Each side of a robot's forearm carries a belt drive that must be covered to IP30; 1,600 covers a year serve both sides. Take the wrist's pitch axis as the origin and the flat metal cheek as the base. The cheek is symmetrical about its centreline: a 33 mm radius round the axis, about 72 mm high from 80 mm onward, ending at 192 mm. Pulleys stand up to 10.5 mm off the cheek, on the axis and at 148 mm on the left side or 89 mm on the right. The motor shafts, at the latter two places, end 11 mm off it. Round each of those two motor positions lies a plate 43 mm long and 62 mm high, which may slide 1.5 mm either way. M3 threads are at -29.5 and 188 mm on the centreline, and at 119 mm, 32 mm above and below it. Three light hoses are tied to one cover.

One moulding can serve both sides, because the cheek is symmetrical about its centreline and the cover only has to be turned over. It is ABS with a 2 mm wall and follows the cheek's outline, 225 mm long.

The cover is 14 mm deep. That leaves 12 mm inside, 1.5 mm more than the pulleys need and 1 mm more than the motor shafts. The sides have 2° of draft and the outer edge a 7 mm round.

The screw bosses at 119 mm fall in the gap between the two possible motor plates, whose edges come to 112 and 125 mm when slid toward each other, so they foul neither drive. All four screw wells open outward at the edge, which keeps the mould free of slides. Each has a 2 mm floor and a 3.8 mm hole, so that so long a cover can grow against the aluminium.

The model, in CadQuery:

```python
"""Forearm cover. The cheek's face is at x = 44, and x points out of it; y runs along the centreline from the pitch axis, and z across it."""

import math
import cadquery as cq

COVER_DRAFT = math.tan(math.radians(2))
COVER_WALL = 2
FOREARM_SIDE = [(0, 0, 33), (80, -6, 30), (178, -22, 14), (178, 22, 14), (80, 6, 30)]
FOREARM_SEAT = 44
FOREARM_HALF = 58
FOREARM_COVER_SCREWS = [(-29.5, 0, 180), (119, 32, 90), (119, -32, 270), (188, 0, 0)]


def tangents(circles, grow=0):
    """The straight stretches of an outline, each from one circle to the next."""
    lines = []
    for (u0, v0, r0), (u1, v1, r1) in zip(circles, circles[1:] + circles[:1]):
        out = math.atan2(v1 - v0, u1 - u0) - math.acos((r0 - r1) / math.hypot(u1 - u0, v1 - v0))
        lines.append([(u + (r + grow) * math.cos(out), v + (r + grow) * math.sin(out)) for u, v, r in ((u0, v0, r0), (u1, v1, r1))])
    return lines


def outline(sketch, circles, grow=0):
    lines = tangents(circles, grow)
    sketch = sketch.moveTo(*lines[0][0])
    for (_, b), (c, _) in zip(lines, lines[1:] + lines[:1]):
        sketch = sketch.lineTo(*b).tangentArcPoint(c, relative=False)
    return sketch.wire()


def slab(circles, a, b, grow=0, draft=0):
    """An outline drawn out from a to b, narrowing by the draft."""
    base = outline(cq.Workplane("YZ", origin=(a, 0, 0)), circles, grow)
    return outline(base.workplane(offset=b - a), circles, grow - draft * (b - a)).loft(ruled=True)


SCREW_WELL, COVER_FLOOR, COVER_HOLE = 6.4, 2, 3.8  # the recess for a screw's head, the plastic under it, and a hole that lets the cover grow


def hood(area, rim, top, edge, wall=0):
    """A drafted body with a rounded top, or the room inside its wall."""
    return slab(area, rim, top - wall, -wall, COVER_DRAFT).faces(">X").edges().fillet(edge - wall)


def plain_cover(area, rim, top, edge, screws):
    """Sinks a well for each screw into the outside and stands its boss in the inside. A well at the edge opens outward."""
    outside = hood(area, rim, top, edge)
    inside = hood(area, rim, top, edge, COVER_WALL)
    r = SCREW_WELL / 2
    for u, v, way in screws:
        slot = [(u, v, r), (u + 12 * math.cos(math.radians(way)), v + 12 * math.sin(math.radians(way)), r)]
        well = slab(slot, rim + COVER_FLOOR, rim + 40, draft=-COVER_DRAFT / 2)
        boss = slab(slot, rim - 1, rim + 40, 1.4, -COVER_DRAFT / 2)
        hole = cq.Solid.makeCone(COVER_HOLE / 2, (COVER_HOLE + 0.2) / 2, 5, cq.Vector(rim, u, v), cq.Vector(1, 0, 0))
        outside = outside.cut(well).cut(cq.Workplane(obj=hole))
        inside = inside.cut(boss)
    return outside.cut(inside)


result = plain_cover(FOREARM_SIDE, FOREARM_SEAT, FOREARM_HALF, 7, FOREARM_COVER_SCREWS)
```
